On a cart fed through its rails, each wheel is live at 36 V and must be insulated from its hub. One of these discs lies on each face of the wheel's web, under bolt pressure. On one side is the web's machined pad, 264 mm across with a 164 mm bore. On the other is steel that is joined to the axle, 264 or 272 mm across. The disc fits round a 150.1 mm barrel, inside the live wheel's recess, 282 mm across. Six M12 bolts pass on a 232 mm circle, each pulling about 40 kN; in the web they run in insulating bushes, in 20 mm holes. Dust and splashed water reach the edge. 960 a year are needed.

Current could creep round the disc's edge through wet dirt, so the edge must stand out past the steel. At 280 mm across it overlaps the larger steel ring by 4 mm and the wheel's pad by 8. Round a clean edge, 5 mm thick, the path is 17 mm on that face of the wheel and 21 on the other; dirt packed in the recess leaves only 4 and 8.

The bolts press with 6 × 40 kN on some 31,700 mm², or 7.6 MPa. Phenolic laminate bears that easily and stays flat, so the bolts keep their tension better than over a soft plastic.

A flat ring needs no mould: I rout it from 5 mm sheet and drill the holes. The bore of 150.6 mm clears the barrel by 0.25 mm a side, and the bolt holes are 13.5 mm, so the disc locates on the barrel and the bolts don't load it sideways. The same disc serves both faces.

The part in CadQuery (millimetres):

```python
"""Insulating disc."""

import cadquery as cq

CLEAR = {3: 3.4, 5: 5.5, 6: 6.6, 8: 9, 10: 11, 12: 13.5, 16: 17.5, 20: 22}
BARREL_R = 75
DISC_R = 140
DISC_T = 5
WHEEL_BOLTS = 6
WHEEL_BOLT_R = 116
radius = DISC_R
thickness = DISC_T

result = (
    cq.Workplane("XY")
    .circle(radius)
    .circle(BARREL_R + 0.3)
    .polarArray(WHEEL_BOLT_R, 0, 360, WHEEL_BOLTS)
    .circle(CLEAR[12] / 2)
    .extrude(thickness / 2, both=True)
)
```
